- Throws rain running down a front door clear of the board below it.
- Datum: the door's outer face and centre line; heights from this piece's underside.
- It sits on a kick board 784 long that stands 20 mm out from the door.
- The threshold below slopes outward and ends 42 mm out; drops should land on it.
- The frame's jambs are at x = ±438. Panel mouldings start 109 mm up.
- Three 4 × 65 screws come from indoors at x = –280, 0 and 280, 12 mm up, and stand out 17 mm.
- It is seen from the street, its ends included.
- Water must neither stand on it nor creep back underneath.
- Fully exposed to sun and rain. 150 a year.

Water has to leave the nose beyond the board and still land on the threshold, so the nose stands 30 mm out: 10 past the board and 12 short of the threshold's front. A groove 3 mm wide and 3 deep runs underneath, 24 mm out, and stops drops from creeping back from the front. It lies just outside the board's face. If it ran straight out through both ends, drops could creep back the 10 mm to the board there, so it turns at both corners and runs to the back along each end, centred 6 mm in from the end and 4 mm outside the board's. It is routed in one pass round the three sides.

The piece is oak, moulded in lengths to one section 41 mm high. The two ledges on its front slope outward, and the corners are rounded so that paint holds on them. The top edge is only 5 mm deep, but if it were level, water could stand on it, against the door, so it falls 1 mm toward the front, as steep as the upper ledge. The same profile returns round both ends, which are routed, because a sawn end would show its section to the street. At 804 mm long it passes the board by 10 mm at each end.

The blind pilot holes are 18 mm deep, in the thick lower part of the section.

The model, in OpenSCAD:

```openscad
// Drip cap. The moulding returns round both ends.

$fn = 96;
eps = 0.01;

LEAF_T = 48;
DRIP_L = 804;
DRIP_OUT = 30;
DRIP_H = 41;
// [out, z, fillet radius]
DRIP = [
    [DRIP_OUT, 0, 3],
    [DRIP_OUT, 12, 6],
    [17, 16, 5],
    [15, 31, 6],
    [5, 33, 3.5],
    [5, DRIP_H - 1, 2]  // the top edge falls 1 mm
];
THROAT_AT = 24;  // groove under the drip's nose
THROAT = 3;
TRIM_SCREW = [4, 65];
TRIM_SCREW_X = [-280, 0, 280];
DRIP_SCREW_Z = 12;

corner = DRIP_L / 2 - DRIP_OUT;

// Pilot hole for a wood screw that has already passed so much of another piece.
function pilot(screw, through = 0) =
    [round(7 * screw[0]) / 10, screw[1] - through + 1];

function unit(v) = v / norm(v);

// Arc of radius r that rounds the corner p between its neighbours a and b.
function fillet(a, p, b, r) =
    let (
        u = unit(a - p),
        v = unit(b - p),
        half = acos(u * v) / 2,
        centre = p + unit(u + v) * r / sin(half),
        from = p + u * r / tan(half) - centre,
        start = atan2(from[1], from[0]),
        turn = sign(cross(p - a, b - p)) * (180 - 2 * half),
        steps = ceil($fn * abs(turn) / 360)
    )
    [for (i = [0:steps])
        centre + r * [cos(start + turn * i / steps), sin(start + turn * i / steps)]];

// x is the distance out from the back, y the height
module drip_section() {
    points = concat([[0, 0]], [for (p = DRIP) [p[0], p[1]]], [[0, DRIP_H]]);
    polygon(concat(
        [[0, 0]],
        [for (i = [1:len(DRIP)])
            each fillet(points[i - 1], points[i], points[i + 1], DRIP[i - 1][2])],
        [[0, DRIP_H]]
    ));
}

// the returns end flush with the back
module cap() {
    intersection() {
        rotate([90, 0, 90])
            linear_extrude(DRIP_L + 2, center = true)
                mirror([1, 0]) drip_section();
        rotate([90, 0, 0])
            linear_extrude(2 * DRIP_OUT + 2, center = true) {
                translate([-corner, 0]) square([2 * corner, DRIP_H]);
                for (side = [0, 1])
                    mirror([side, 0]) translate([corner, 0]) drip_section();
            }
    }
}

// the groove follows the moulding's path, so it turns along both ends
module throat() {
    r = THROAT / 2;
    steps = $fn / 2;
    profile = concat(
        [[THROAT_AT - r, -eps], [THROAT_AT + r, -eps]],
        [for (i = [0:steps])
            [THROAT_AT + r * cos(180 * i / steps), r + r * sin(180 * i / steps)]]
    );
    n = len(profile);
    polyhedron(
        points = concat(
            [for (p = profile) [-corner - p[0], eps, p[1]]],
            [for (p = profile) [-corner - p[0], -p[0], p[1]]],
            [for (p = profile) [corner + p[0], -p[0], p[1]]],
            [for (p = profile) [corner + p[0], eps, p[1]]]
        ),
        faces = concat(
            [[for (i = [n - 1:-1:0]) i]],
            [[for (i = [0:n - 1]) 3 * n + i]],
            [for (k = [0:2], i = [0:n - 1])
                let (j = (i + 1) % n)
                [k * n + i, k * n + j, (k + 1) * n + j, (k + 1) * n + i]]
        )
    );
}

module pilots() {
    size = pilot(TRIM_SCREW, LEAF_T);
    for (x = TRIM_SCREW_X)
        translate([x, eps, DRIP_SCREW_Z])
            rotate([90, 0, 0])
                cylinder(d = size[0], h = size[1] + eps);
}

difference() {
    cap();
    throat();
    pilots();
}
```
